One hand lever on a walker both brakes, when pulled up, and parks, when pushed down. A cam in the plastic lever must draw the same wire either way.

From the lever's pivot, forward and down:
- at rest, an 8 mm hardened roller, 6 mm wide, has its centre at 21.5 and 7;
- the roller sits in a rocker that pivots at 27 and 15, between cheeks 6.4 mm apart, and the cam passes between them;
- the wire hangs on the rocker, 12 mm from its pivot.

The lever turns 16.4 degrees up and 27 down. Pulled, it should draw at least 4.5 mm of wire; parked, at least 6 mm, and it must stay there by itself. A spring keeps the roller on the cam, and the lever should not rattle at rest. The roller presses with about 530 N when parked. The cam must never come loose in the lever. 6,000 a year, unlubricated by the user.

The roller's 530 N act on a line 6 mm long. On a straight flank this gives a contact pressure of 700 N/mm² or more, far beyond any plastic, so the cam is a separate piece of hardened steel. Its profile is the same through its thickness, which suits pressing and sintering: the die gives the curve, and nothing is machined.

At 6 mm it matches the roller's width and clears the rocker's cheeks by 0.2 mm a side.

At rest the roller lies in a valley. The valley's radius is 3.5 mm against the roller's 4, so the roller touches both flanks and holds the lever without rattle.

The long upper flank draws 5.2 mm of wire as the lever is pulled. The other rises over a lobe that draws 6.7 mm and then gives back 0.2. To leave the parked position, the lever must first stretch the wire again, so it stays.

The lever is moulded round the cam's back and through two 2.5 mm holes, which lock it in.

CAD program (FreeCAD, mm):

```python
"""Brake cam. The roller rests in the valley. One flank draws 5.2 of wire as the lever is pulled; the lobe draws 6.7, and gives 0.2 back as it is parked.

The origin is the front end of the handle's grip, with x to the rear along the grip and y up; the lever's pivot is at (-6, -34).
"""

import math
import FreeCAD as App
import Part
from FreeCAD import Vector

rocker_t = 6
roller_at = (-27.5, -41)
roller_d = 8
pull_flank, park_flank = [(5.5, 123, 30), (8.5, 113, 1.2)], [(6.2, 238, 2), (4.5, 314, 1.5)]  # runs from the valley as (length, heading, radius at the end)
cam_locks = [(-16.8, -29.6), (-17, -39)]


def sin(angle):
    return math.sin(math.radians(angle))


def cos(angle):
    return math.cos(math.radians(angle))


def polar(r, angle, about=(0, 0)):
    return about[0] + r * cos(angle), about[1] + r * sin(angle)


def corner(before, point, after):
    """Start, middle and end of a corner (x, y, radius) of a polyline."""
    p, r = Vector(*point[:2]), point[2] if len(point) > 2 else 0
    if not r:
        return p, p, p
    a, b = (Vector(*before[:2]) - p).normalize(), (Vector(*after[:2]) - p).normalize()
    half = a.getAngle(b) / 2  # in radians
    return p + a * (r / math.tan(half)), p + (a + b).normalize() * (r / math.sin(half) - r), p + b * (r / math.tan(half))


def outline(*points):
    """A face through corners (x, y) or (x, y, radius)."""
    if sum(a[0] * b[1] - b[0] * a[1] for a, b in zip(points, points[1:] + points[:1])) < 0:
        points = points[::-1]
    corners = [corner(points[i - 1], p, points[(i + 1) % len(points)]) for i, p in enumerate(points)]
    edges = []
    for (start, middle, end), following in zip(corners, corners[1:] + corners[:1]):
        if (end - start).Length > 1e-6:
            edges.append(Part.Arc(start, middle, end).toShape())
        if (following[0] - end).Length > 1e-6:
            edges.append(Part.LineSegment(end, following[0]).toShape())
    return Part.Face(Part.Wire(edges))


def cam_flank(valley, runs):
    corners = [valley]
    for long, angle, r in runs:
        corners.append((*polar(long, angle, corners[-1]), r))
    return corners[1:]


pull, park = pull_flank[0][1], park_flank[0][1]
valley = polar(roller_d / 2 / sin((park - pull) / 2), (pull + park) / 2 + 180, roller_at)
profile = outline(*cam_flank(valley, pull_flank)[::-1], (*valley, roller_d / 2 - 0.5), *cam_flank(valley, park_flank),
                  (-16, -45.5, 2), (-12.5, -40, 1), (-15, -34, 8), (-12.5, -28, 1), (-17, -24, 2))
profile.translate(Vector(0, 0, -rocker_t / 2))
part = profile.extrude(Vector(0, 0, rocker_t))
for x, y in cam_locks:
    part = part.cut(Part.makeCylinder(1.25, rocker_t, Vector(x, y, -rocker_t / 2)))

result = part
Part.show(result)
```
